- Top plate of a small stage's carriage; the payload bolts down onto it.
- Datum: the plane where it lies on the carriage base, z = 0, at the middle; x along the travel.
- Carriage base: 17 mm long, 18 wide, with a channel along x, 10.64 wide and 1.7 deep. A dust film 0.1 mm thick may slide along the channel's floor.
- Base threads: M2 at x = ±2.6, y = ±6.8 to hold this plate, and M2 at x = ±6.5, y = ±7.2 for the payload's own screws.
- The payload needs a flat face; no fixing may stand above it. That face may be up to z = 6.
- End pieces fit against x = ±8.5, each with two M1.6 screws at y = ±3.1, z = 0, reaching 2.6 mm in.
- Forces at the payload face: 80 N along x, 20 N down.
- Indoors; 500 a year.

A low payload face shortens the lever on the guide, so the plate is only 2 mm thick at its sides. That is too thin for the M1.6 threads in its ends. A rib 10.6 mm wide and 1.4 mm deep underneath makes it 3.4 mm thick there and gives those threads metal above and below. The rib also sits in the base's channel with 0.04 mm of play, which lines the plate up and takes side forces off the screws. It stops 0.3 mm above the channel's floor, so the film slides freely.

The plate is milled from 6061-T6 flat bar, rib first. Four countersunk M2 screws hold it, with their heads 0.1 mm below the face. The payload's screws pass through 2.2 mm holes into the base, so they clamp the plate as well. The end threads are 3.4 mm deep and are tapped in a jig.

CAD program (build123d, mm):

```python
"""Carriage plate."""

import math
from build123d import *

PITCH = {1.6: 0.35, 2: 0.4, 2.5: 0.45, 3: 0.5}
CLEARANCE = {1.6: 1.8, 2: 2.2, 2.5: 2.7, 3: 3.4}
DRILL_POINT = 140
DRILL_PAST = 3  # pitches that a blind hole is drilled past its thread
LEAD_IN = 0.3
CARRIAGE_LENGTH = 17
CARRIAGE_WIDTH = 18
RIB_WIDTH = 10.6
RIB = 1.4
TOP_THICKNESS, TOP_CHAMFER = 2, 0.4
TOP_SCREW_PATTERN = (5.2, 13.6)
PAYLOAD_PATTERN = (13, 14.4)  # M2: the payload's screws go in 5 to 6
COUNTERSINK_D = 3.8
END_SCREW_SPAN = 6.2
END_THREAD_DEPTH = 3.4
UP = (0, 0, 1)
TO_MOTOR = (1, 0, 0)
TO_CAP = (-1, 0, 0)
ON_FLOOR = (Align.CENTER, Align.CENTER, Align.MIN)


def grid(a, b, middle=0):
    """The corners of an a by b pattern whose second coordinate is centred on middle."""
    return [(i * a / 2, middle + j * b / 2) for i in (-1, 1) for j in (-1, 1)]


def pair(span):
    return [-span / 2, span / 2]


def facing(way, *points):
    """Places whose z axis points out of a face."""
    return [Location(Plane(origin=p, z_dir=way)) for p in points]


def on_end(x, way, pattern):
    """A (y, z) pattern on a face across the travel."""
    return facing(way, *[(x, y, z) for y, z in pattern])


def on_level(z, way, pattern):
    """An (x, y) pattern on a level face."""
    return facing(way, *[(x, y, z) for x, y in pattern])


def point_height(d):
    return d / 2 / math.tan(math.radians(DRILL_POINT / 2))


def sink(d, depth):
    """A round cut into the face at each current place."""
    Cylinder(d / 2, depth, align=(Align.CENTER, Align.CENTER, Align.MAX), mode=Mode.SUBTRACT)


def countersink(d, mouth):
    Cone(d / 2, mouth / 2, (mouth - d) / 2, align=(Align.CENTER, Align.CENTER, Align.MAX), mode=Mode.SUBTRACT)


def drilled(d, depth):
    """A blind hole that ends in the drill's point."""
    sink(d, depth)
    with Locations((0, 0, -depth)):
        Cone(0, d / 2, point_height(d), align=(Align.CENTER, Align.CENTER, Align.MAX), mode=Mode.SUBTRACT)


def tapped(d, depth, past=DRILL_PAST):
    """A blind thread, plain at its major diameter, over its tap drill."""
    drilled(d - PITCH[d], depth + past * PITCH[d])
    sink(d, depth)


with BuildPart() as plate:
    Box(CARRIAGE_LENGTH, CARRIAGE_WIDTH, TOP_THICKNESS, align=ON_FLOOR)
    chamfer(plate.edges().group_by(Axis.Z)[-1].filter_by(Axis.X), TOP_CHAMFER)
    with BuildSketch():
        Rectangle(CARRIAGE_LENGTH, RIB_WIDTH)
    extrude(amount=-RIB)
    chamfer(plate.edges().group_by(Axis.Z)[0].filter_by(Axis.X), LEAD_IN)
    with Locations(*on_level(TOP_THICKNESS, UP, grid(*PAYLOAD_PATTERN))):
        sink(CLEARANCE[2], TOP_THICKNESS)
    with Locations(*on_level(TOP_THICKNESS, UP, grid(*TOP_SCREW_PATTERN))):
        sink(CLEARANCE[2], TOP_THICKNESS)
        countersink(CLEARANCE[2], COUNTERSINK_D)
    for x, way in zip(pair(CARRIAGE_LENGTH), (TO_CAP, TO_MOTOR)):
        with Locations(*on_end(x, way, [(y, 0) for y in pair(END_SCREW_SPAN)])):
            tapped(1.6, END_THREAD_DEPTH)

result = plate.part
```
